The mechanism of an electric left hand needs a soft body that gives it a hand's shape under a size 7 3/4 cosmetic glove, 197 mm round the knuckles. It keeps out sweat, crumbs and splashes, and comes off for repairs.

Heights are from the wrist's end, with the hand half open:
- Fixed wrist ring: 44 mm across from 18 to 20.3 mm, then a 48 mm flange up to 22.3.
- Fingertips reach about 169 mm, the thumb's tip 138.
- The fingers pivot at 83 mm, 13 mm behind the wrist's axis, and swing 51 degrees. The thumb pivots at 80 mm, 32 mm in front of it, and swings 57 degrees.

The motor must bend the shell at every grip, about 500 times a day, so it should resist little. Soft pads fill the driven tips. 500 a year.

The shell has to stretch at knuckles and thumb web thousands of times, so it is silicone, with a wall of only 1.9 mm. Between the fingers, where the clefts are pulled apart, the wall is 1.4 times as thick.

It has no seam that could let sweat in. It is pressed between a back and a palm half over a core, with two slides in the thumb's web, and then peeled off. The narrow cuff must pass the ball of the thumb, about 230 mm round against 135 at the cuff, a stretch of some 70 %, which silicone bears. It goes on the hand and comes off in the same way.

At the wrist a thick lip with a 43 mm bore grips the 44 mm ring under its flange, so it seals and can't ride up. The cuff's edge rises toward the back and is rounded by 1 mm.

CAD program (CadQuery, mm):

```python
"""Inner shell."""

import math
import cadquery as cq

SHELL_WALL, CLEFT_WALL = 1.9, 1.4  # between the fingers the wall is so many times thicker
CUFF_Z, CUFF_RISE, CUFF_CORNER, CUFF_LIP_Z, CUFF_BORE, NET_FLOOR = 16.3, (-19, 0.33, 8), 1, 20.3, 43, 4
INDEX = [(-23.2, 116.1, 0.1, 114.4, -22.7, 20.1), (-19, 125.1, 1.4, 119.7, -22.7, 19.5), (-16.6, 135.8, 2, 125.8, -22.7, 19.5), (-10.6, 140.8, 6.9, 130.3, -22.7, 19),
         (-4.4, 147.1, 11, 135.9, -22.7, 18.5), (3.6, 155.1, 14.4, 141.9, -22.7, 18.5), (13, 159.1, 21.8, 144.2, -22.2, 18), (21.2, 163.6, 28.6, 150.1, -21.7, 17),
         (27.8, 168.6, 33.9, 158.2, -21.7, 13.4)]
MIDDLE = [(-24, 116.6, -1, 114.9, -1.4, 20), (-20.2, 126, 0, 122.3, -1.3, 19.5), (-16.2, 135.3, 2.9, 128.3, -1.3, 19.5), (-10.6, 142.2, 9.2, 132.8, -1.3, 19),
          (-3.4, 148.4, 12.9, 137, -1.3, 19), (5.6, 154.9, 16.9, 140.3, -1.3, 19), (15.1, 159.6, 24.2, 142.5, -1.8, 18.5), (22.8, 163.9, 30.5, 147.1, -2.3, 17.6),
          (29.7, 165, 34.7, 153.8, -2.3, 13.9)]
RING = [(-18.8, 115.1, 3.6, 110.2, 19.7, 17), (-13.6, 122.9, 6.6, 116.3, 19.7, 17), (-7.7, 130.7, 11.5, 121.9, 19.7, 17), (-0.2, 138.2, 14.7, 129.4, 19.7, 16.5),
        (6.6, 144, 21.1, 134.1, 19.2, 16), (13, 149.9, 25, 139.2, 19.1, 15.6), (18.9, 153.4, 27.6, 145.6, 18.8, 12.4)]
LITTLE = [(-7.5, 103.9, 9.2, 97.9, 37.4, 14.9), (-1.7, 111.2, 14, 104.2, 37.7, 15), (3.7, 118.3, 17, 111.9, 37.7, 15), (9.2, 125.5, 22.9, 118.2, 37.2, 14.5),
          (13.2, 131.4, 25.8, 124.2, 36.7, 14.2), (17.5, 135.3, 26.5, 130.5, 36.7, 10.9)]
THUMB = [(32.1, 93.8, 55.4, 83.4, -10.6, 30.9), (37.9, 98.7, 58.3, 93.9, -11.4, 26.5), (42.9, 105.4, 63.1, 102.4, -11.8, 24.4), (45.6, 113.1, 66.9, 108.9, -11.8, 23.5),
         (48, 120.7, 69.7, 118.1, -11.8, 23), (52.1, 130.5, 71.9, 123.7, -11.8, 22), (59.6, 135.2, 74.5, 128.7, -11.8, 19.5), (65.1, 138.6, 76.3, 132.8, -11.8, 13.9)]
FINGER_TIPS = [(34.9, -21.5, 168.7), (36.8, -2, 161.9), (26.5, 19, 153.3), (24.1, 36.9, 136.7)]
THUMB_CREST = [(73.2, -15.8, 137.9), (74.3, -11.8, 138.7), (73.1, -7.8, 138.1)]
FINGER_ROOTS = [[(-29.1, -22.5, 108.3), (-3.4, -22.5, 108.8)], [(-28.4, -1.5, 108), (-0.5, -1.5, 107.7)],
                [(-23.9, 19.5, 105), (1.6, 19.5, 101.9)], [(-14.4, 36.5, 97.3), (8, 36.4, 92.4)]]
FINGER_SIDES = [[(-23.1, -31, 107.6), (-14.2, -34.5, 107.1), (-2.3, -31.3, 106.4)], [(-25.1, -12, 105), (-15, -12, 107), (-4.5, -12, 104.2)],
                [(-24, 9.5, 104), (-14, 9.5, 106), (-2.9, 9.5, 102)], [(-18, 29, 97), (-8, 29, 98), (1.1, 29, 95.2)],
                [(-10.6, 42.8, 95), (-2.9, 45.1, 92.7), (4.1, 42.3, 90.4)]]
KNUCKLES = [[(-26, -29.5, 98.5), (-27.7, 6.4, 97.1), (-16.5, 41.4, 86.1), (3.2, 40.8, 82.9), (3.1, 6.1, 94.3), (4.4, -9.4, 102.7), (1, -30.7, 99.2)],
            [(-24.8, -29, 86), (-30.9, 7.6, 84.8), (-18.9, 39.3, 76.9), (4, 38.5, 75), (9.5, 9.1, 86.8), (6.3, -12.3, 91.1), (2.5, -30.9, 88.2)]]
WEB = [(15, -29, 80.5), (17, -21.4, 86.4), (15.7, -11.1, 88.9), (18.3, -0.6, 87.3), (20.1, 8.8, 81.3)]
THUMB_BASE = [(26, -10.6, 91.9), (32.3, 7.1, 84.5), (47, 4.2, 77.2), (52.9, -10.8, 74.6), (46.6, -24.8, 77.5), (31.5, -27.2, 84.2)]
PALM = [[(-23.3, -29.2, 76.3), (-30.1, 5.7, 74), (-19.4, 36.7, 67.9), (5.3, 36.4, 66.6), (21.1, 17.5, 73.2), (38.4, 8.9, 67.8), (49, -10.4, 65.7), (36.6, -28.8, 67.7), (3.3, -35, 74.5)],
        [(-21.7, -29.3, 63.3), (-28.9, 3.1, 62.4), (-18.1, 33.7, 58.1), (6.3, 34.2, 56.7), (25.8, 19, 59.4), (37.9, 6.5, 56.5), (43.1, -10.5, 55.1), (32.1, -28.2, 56.2), (2.5, -36.3, 61.8)],
        [(-21.7, -26.9, 50), (-28.5, 1.7, 48.9), (-17.6, 29.6, 47.3), (7.3, 31.5, 45.9), (26.6, 17.9, 47.1), (34.7, 5.1, 45.3), (37.3, -9.4, 44.6), (27.3, -26.1, 45.9), (0.3, -34.8, 48.9)],
        [(-20.1, -24.7, 38.2), (-29.4, -6.8, 37.1), (-17.3, 26, 36.1), (5.8, 29.5, 36), (25.4, 16.9, 35.9), (31.4, 4.6, 35.5), (31, -9.5, 35.2), (22.7, -23.5, 35.9), (-1.8, -31.8, 36.9)],
        [(-20.3, -20.6, 26), (-29, 0.1, 25.6), (-17.9, 23.1, 26), (3.3, 28, 26), (23.3, 17, 26), (29.2, 4.2, 26), (28.3, -7.2, 26), (18.5, -22.1, 25.9), (-2.9, -29.1, 25.9)],
        [(-19.2, -19.6, 15), (-28.3, 0, 15), (-18.1, 21.1, 15), (1.9, 27.3, 15), (21.5, 17, 15), (26.1, 4.1, 15), (24.9, -7.2, 15), (16, -21.4, 15), (-3.5, -27.4, 15)]]


def palm_row(keys, steps):
    """Points on a smooth closed curve through the key points, so many steps from each to the next."""
    keys = [cq.Vector(k) for k in keys]
    chords = [b - a for a, b in zip(keys, keys[1:] + keys[:1])]
    ways = [(a.normalized() * b.Length + b.normalized() * a.Length).normalized() for a, b in zip(chords[-1:] + chords, chords)]
    points = []
    for start, chord, a, b, n in zip(keys, chords, ways, ways[1:] + ways[:1], steps):
        run = chord.Length / math.cos(a.getAngle(b) / 4) ** 2
        points += [start + chord * (t * t * (3 - 2 * t)) + (a * (t * (1 - t) ** 2) - b * (t * t * (1 - t))) * run for t in (i / n for i in range(n))]
    return points


def digit_row(row, count):
    """Points round one section of a digit, by the little-finger side; they stand as far outside it as the surface draws in."""
    first, second = cq.Vector(row[0], row[4], row[1]), cq.Vector(row[2], row[4], row[3])
    turns, out = [2 * math.pi * k / count for k in range(count)], 3 / (2 + math.cos(2 * math.pi / count))
    return [(first + second) / 2 + ((first - second) * math.cos(t) + cq.Vector(0, row[5], 0) * math.sin(t)) * (out / 2) for t in turns]


def skin_net():
    """The hand as one net of four-sided meshes: its knots, four knot numbers for each mesh, the knots below the cuff and those between the fingers."""
    knots, meshes = [], []

    def tie(points):
        knots.extend(cq.Vector(p) for p in points)
        return list(range(len(knots) - len(points), len(knots)))

    def band(low, high, closed=True):
        meshes.extend((low[k], high[k], high[(k + 1) % len(low)], low[(k + 1) % len(low)]) for k in range(len(low) - (not closed)))

    def digit(ring, rows, crest):
        for row in rows:
            band(ring, ring := tie(digit_row(row, len(ring))))
        half, reach = len(ring) // 2, len(crest) // 2 + 1
        middle = [ring[-reach - 1], *tie(crest), ring[reach + 1]]
        band([ring[k] for k in range(-reach, reach + 1)], middle, False)
        band(middle, [ring[half - k] for k in range(-reach, reach + 1)], False)

    sides = [tie(points) for points in FINGER_SIDES]
    backs, fronts = [sides[0][0]], [sides[0][2]]
    for rows, root, tip, near, far in zip((INDEX, MIDDLE, RING, LITTLE), FINGER_ROOTS, FINGER_TIPS, sides, sides[1:]):
        back, front = tie(root)
        digit([back, *far, front, *near[::-1]], rows, [tip])
        backs, fronts = backs + [back, far[0]], fronts + [front, far[2]]
    ring = backs + [sides[-1][1]] + fronts[::-1] + [sides[0][1]]
    for keys in KNUCKLES:
        band(lower := tie(palm_row(keys, (4, 4, 2, 4, 2, 2, 2))), ring)
        ring = lower
    web, thumb = tie(WEB), tie(palm_row(THUMB_BASE, (2,) * 6))
    digit(thumb, THUMB, THUMB_CREST)
    band(ring[18:13:-1], web, False)
    band(web, thumb[-2:] + thumb[:3], False)
    ring = ring[:15] + [web[4]] + thumb[2:11] + [web[0]] + ring[18:]
    for keys in PALM + [[(x, y, NET_FLOOR) for x, y, _ in PALM[-1]]]:
        band(lower := tie(palm_row(keys, (4, 4, 2, 4, 3, 3, 3, 3, 2))), ring)
        ring = lower
    return knots, meshes, set(ring), set(sum(sides[1:-1], []))


def bicubic(poles):
    """The bicubic patch with these four rows of four poles: a ruled face, bent to them."""
    columns = list(zip(*poles))
    face = cq.Face.makeRuledSurface(cq.Edge.makeBezier(list(columns[0])), cq.Edge.makeBezier(list(columns[3])))
    surface = face._geomAdaptor()
    surface.IncreaseDegree(3, 3)
    for i, row in enumerate(poles, 1):
        for j, pole in enumerate(row, 1):
            surface.SetPole(i, j, pole.toPnt())
    return face.trim(0.0, 1.0, 0.0, 1.0)


def skin(inset):
    """The smooth solid that the net spans, one bicubic patch to a mesh, or the one so far inside it."""
    knots, meshes, rim, clefts = skin_net()
    corners = [[] for _ in knots]
    for mesh in meshes:
        for k in range(4):
            corners[mesh[k]].append(mesh[k:] + mesh[:k])

    def inner(a, b, c, d):
        n = 4 if a in rim else len(corners[a])
        return (knots[a] * n + (knots[b] + knots[d]) * 2 + knots[c]) / (n + 5)

    def mean(points, flat=False):
        p = sum(points, cq.Vector()) / len(points)
        return cq.Vector(p.x, p.y, NET_FLOOR) if flat else p

    def on_surface():
        return [mean([inner(*m) for m in at], k in rim) for k, at in enumerate(corners)]

    def normal(k, p):
        if k in rim:
            return cq.Vector(p.x, p.y, 0).normalized()
        spokes = {m[1]: inner(*m) - p for m in corners[k]}
        n = mean([spokes[b].cross(spokes[d]) for _, b, _, d in corners[k] if d in spokes]).normalized()
        return cq.Vector(n.x, 0, n.z).normalized() * CLEFT_WALL if k in clefts else n

    if inset:
        goals = [p - normal(k, p) * inset for k, p in enumerate(on_surface())]
        for _ in range(5):
            knots = [knot + goal - p for knot, goal, p in zip(knots, goals, on_surface())]
    beside = {}
    for mesh in (m for at in corners for m in at):
        for other in (mesh[1], mesh[3]):
            beside.setdefault((mesh[0], other), []).append(inner(*mesh))
    at, on = on_surface(), {edge: mean(points, set(edge) <= rim) for edge, points in beside.items()}
    patches = [bicubic([[at[a], on[a, d], on[d, a], at[d]], [on[a, b], inner(a, b, c, d), inner(d, a, b, c), on[d, c]],
                        [on[b, a], inner(b, c, d, a), inner(c, d, a, b), on[c, d]], [at[b], on[b, c], on[c, b], at[c]]]) for a, b, c, d in meshes]
    rim_edges = [e for f in patches[-len(rim):] for e in f.Edges() if abs(e.Center().z - NET_FLOOR) < 1e-6]
    floor = cq.Face.makeFromWires(cq.Wire.assembleEdges(rim_edges))
    return cq.Solid.makeSolid(cq.Shell.makeShell([*patches, floor]))


back, rise, blend = CUFF_RISE
trim = (  # the cuff rises at the back
    cq.Workplane("XZ", origin=(0, 40, 0))
    .polyline([(-40, 0), (40, 0), (40, CUFF_Z), (back, CUFF_Z), (-40, CUFF_Z + (40 + back) * rise)])
    .close()
    .extrude(80)
    .edges(cq.selectors.NearestToPointSelector((back, 0, CUFF_Z)))
    .fillet(blend)
)
hollow = cq.Workplane(obj=skin(SHELL_WALL)).cut(
    cq.Workplane("XY").box(100, 100, CUFF_LIP_Z, centered=(True, True, False))
)
# the lip grips the fixed wrist ring under its flange
bore = cq.Workplane("XY", origin=(0, 0, CUFF_LIP_Z)).cylinder(12, CUFF_BORE / 2)

result = (
    cq.Workplane(obj=skin(0))
    .cut(trim)
    .faces("%PLANE or %CYLINDER")
    .edges("not %LINE")
    .fillet(CUFF_CORNER)
    .cut(hollow)
    .cut(bore)
)
```
